Under a microscope's objective is an M48 x 0.75 internal thread, 4.2 mm deep, for auxiliary lenses. Most users never fit one, so a removable part has to guard the thread and finish the nose, whose end face is 53 mm across. It is unscrewed by fingers. The light needs 35 mm clear through the middle, and no bright surface may face it. Whatever stands below the nose is lost from the working distance: 3 mm at the most. It carries no load. 3,000 a year are needed.

It is a short ring, turned from 6061-T6 in one chucking and anodised black so that it throws no light back into the lenses.

The bore is 44 mm, well clear of the light, and leaves 1.5 mm of wall under the roots of the 48 mm thread. The thread is 2.3 mm long, about three turns, which is enough for a part without load and quick to remove. A relief next to the flange lets the threading tool run out, and the threaded end reaches 4 mm into the 4.2 mm of depth, so the ring seats on the nose's face and not on the end of the thread.

The flange matches the nose at 53 mm and is knurled for fingers. With a 0.6 mm neck above it, it stands 2.3 mm below the nose.

CAD program (CadQuery, mm):

```python
"""Nose ring.

The origin is in the middle of its lower face, z up; the nose's end face lies at z = top.
NOSE_END and TIP_Z are the heights of the nose's end face and the ring's lower face
in the microscope's head; only their difference counts here.
"""

import math

import cadquery as cq

NOSE_END = -59.7
TIP_D = 53
TIP_Z = -62
AUX_THREAD = 48  # M48 x 0.75 for auxiliary lenses


def spin(*points):
    """Revolves a half section of (diameter, z) points about z."""
    return (
        cq.Workplane("XZ")
        .polyline([(d / 2, z) for d, z in points])
        .close()
        .revolve(360, (0, 0, 0), (0, 1, 0))
    )


def knurl(d, start, end, count):
    return (
        cq.Workplane("XY", origin=(0, 0, start))
        .polarArray(d / 2, 0, 360, count)
        .polygon(4, 0.35 * math.sqrt(2))
        .extrude(end - start)
    )


top = NOSE_END - TIP_Z
ring = spin(
    (44, 0),
    (TIP_D, 0),
    (TIP_D, top - 0.6),
    (TIP_D - 3, top - 0.6),
    (TIP_D - 3, top),
    (AUX_THREAD - 1, top),
    (AUX_THREAD - 1, top + 1.2),
    (AUX_THREAD, top + 1.2),
    (AUX_THREAD, top + 3.5),
    (AUX_THREAD - 1, top + 4),
    (44, top + 4),
)
ring = ring.cut(knurl(TIP_D, 0, top, 120))

result = ring
```
